Please design the shell of a 14 x 6 inch snare drum; we need 3,000 a year. It must sound bright and stay round. Measure from the drum's axis and mid-height. The heads bear on its two ends, 76.2 mm either way, inside rings of 357 mm bore, and each presses with 5 kN spread round the edge. Lugs and badge are made to suit a 352.4 mm outside.

M4 screws hold ten lugs, 36 degrees apart, at heights of ±35. On the snares' line, midway between two lugs, a throw-off takes M4 screws at ±16; its pads start at ±9 and its underside is 185 mm from the axis. Opposite, a butt takes two M4 screws 4 degrees either side of the line, at +37. A badge (two M2.5, 25 apart) and an M12 vent sit at −26. The snares cross the + end and must lie close to the film. Expect sweat and damp.

Brightness and stiffness in a thin wall point to steel, 1 mm thick. Strip is rolled and butt-welded, with the seam behind a lug, so only its ground outside could ever show.

5 kN on a 1,104 mm circumference is only about 4.5 MPa, so strength doesn't set the wall; keeping round does. A bead 4 mm high stiffens the middle. It is under 14 mm wide, so it passes between the throw-off's pads, and at a radius of 180.2 mm it clears the underside by 4.8.

Each end turns inward at 45 degrees with an 8.5 mm flange, which stiffens the edge. The crest's 3 mm outside radius gives the film a smooth line to slide over, and leaves a 2 mm inside bend, twice the wall. Two beds on the snare end, 2 mm deep and about 120 wide, run out without a corner, so the film can follow them. Screw holes are 4.5 mm for M4. The polished steel is plated with bright nickel to keep off sweat; the black nickel over it gives the colour and is too thin to protect steel by itself.

CAD program (FreeCAD, mm):

```python
"""Shell."""

import FreeCAD as App
import Part
from FreeCAD import Vector
from math import copysign, cos, degrees, radians, sin

SHELL_R, EDGE_Z, WALL = 176.2, 76.2, 1
CREST, FLANGE, EDGE_ANGLE = 3, 8.5, 45
BEAD_R, BEAD_ROOT, BEAD_ANGLE = 5, 3, 60
BED_ANGLE, BED_DEPTH = 20, 2  # snare beds, 120 wide, pressed into the edge
SEAM_ANGLE, SEAM_W, SEAM_DEPTH = 180, 0.6, 0.1  # root of the butt weld, behind a lug; ground flush outside
LUGS = 10
FOOT_Z = 35
SCREW_HOLE = 4.5
MOUNT_Y = 16
BUTT_Z = 37
BUTT_ANGLE = 4
BADGE_ANGLE = 53
BADGE_Z = -26
BADGE_SPAN = 25
VENT_ANGLE = 18
VENT_D = 12
CREST_R = SHELL_R - CREST
BEAD_Z = (BEAD_R + BEAD_ROOT) * sin(radians(BEAD_ANGLE))
LUG_ANGLES = [-72 + 360 / LUGS * i for i in range(LUGS)]
BADGE_SCREWS = [BADGE_ANGLE + side * degrees(BADGE_SPAN / 2 / SHELL_R) for side in (-1, 1)]
SHELL_SCREWS = ([(a, side * FOOT_Z) for a in LUG_ANGLES for side in (1, -1)] + [(-90, MOUNT_Y), (-90, -MOUNT_Y)]
                + [(90 + side * BUTT_ANGLE, BUTT_Z) for side in (-1, 1)])
SHELL_HOLES = ([(a, z, SCREW_HOLE) for a, z in SHELL_SCREWS] + [(a, BADGE_Z, 2.9) for a in BADGE_SCREWS]
               + [(VENT_ANGLE, BADGE_Z, VENT_D + 0.2)])
AXIS = Vector(0, 0, 1)


def spoke(radius, angle):
    return Vector(radius * cos(radians(angle)), radius * sin(radians(angle)), 0)


def strip(angle, path, thickness):
    """The outline of a sheet along a path: out along the path, and back so far to its left."""
    at, heading, moves = path
    start = at
    back = [(move[0] - copysign(thickness, move[1]), -move[1]) if isinstance(move, tuple) else move
            for move in reversed(moves)]
    edges = []
    for move in [*moves, (0, 90), thickness, (0, 90), *back]:
        if isinstance(move, tuple):
            radius, turn = move
            if radius:
                to_center = heading + copysign(90, turn)
                center = at + spoke(radius, to_center)
                middle = center - spoke(radius, to_center + turn / 2)
                end = center - spoke(radius, to_center + turn)
                edges.append(Part.Arc(upright(angle, at), upright(angle, middle), upright(angle, end)).toShape())
                at = end
            heading += turn
        else:
            end = at + spoke(move, heading)
            edges.append(Part.LineSegment(upright(angle, at), upright(angle, end)).toShape())
            at = end
    edges.append(Part.LineSegment(upright(angle, at), upright(angle, start)).toShape())
    return Part.Wire(edges)


def upright(angle, point):
    """A point on the plane through the drum's axis: x points outward, y up."""
    return spoke(point.x, angle) + Vector(0, 0, point.y)


def bed_dip(angle):
    """The depth of a snare bed so many degrees from its middle; it runs out without a corner."""
    return BED_DEPTH * (1 - (angle / BED_ANGLE) ** 2) ** 2


def bedded(path, thickness):
    """A ring of sheet along path(dip): revolved, and lofted through the two snare beds."""
    angles = [BED_ANGLE * k / 6 for k in range(-6, 7)]
    parts = []
    for middle in (90, -90):
        sections = [strip(middle + a, path(bed_dip(a)), thickness) for a in angles]
        parts.append(Part.makeLoft(sections, True, False, False, 8))
        parts.append(Part.Face(strip(middle + BED_ANGLE, path(0), thickness))
                     .revolve(Vector(0, 0, 0), AXIS, 180 - 2 * BED_ANGLE))
    return parts[0].multiFuse(parts[1:])


def shell_path(dip=0):
    """The outside of the wall, from the batter flange over the bead to the snare flange."""
    crest = (CREST, 90 + EDGE_ANGLE)
    start = Vector(CREST_R, CREST - EDGE_Z, 0) + spoke(CREST, -90 - EDGE_ANGLE) + spoke(FLANGE, 180 - EDGE_ANGLE)
    return start, -EDGE_ANGLE, [FLANGE, crest, EDGE_Z - CREST - BEAD_Z, (BEAD_ROOT, -BEAD_ANGLE), (BEAD_R, 2 * BEAD_ANGLE), (BEAD_ROOT, -BEAD_ANGLE),
                                EDGE_Z - CREST - BEAD_Z - dip, crest, FLANGE]


shell = bedded(shell_path, WALL)
seam_length = EDGE_Z - 2 * BEAD_Z
for side in (1, -1):
    corner = Vector(SHELL_R - 2 * WALL + SEAM_DEPTH, -SEAM_W / 2, (side * EDGE_Z - seam_length) / 2)
    seam = Part.makeBox(WALL, SEAM_W, seam_length, corner)
    shell = shell.cut(seam.rotated(Vector(0, 0, 0), AXIS, SEAM_ANGLE))
for angle, z, d in SHELL_HOLES:
    inside = spoke(SHELL_R - 2 * WALL, angle) + Vector(0, 0, z)
    shell = shell.cut(Part.makeCylinder(d / 2, 4 * WALL, inside, spoke(1, angle)))

result = shell
Part.show(result)
```
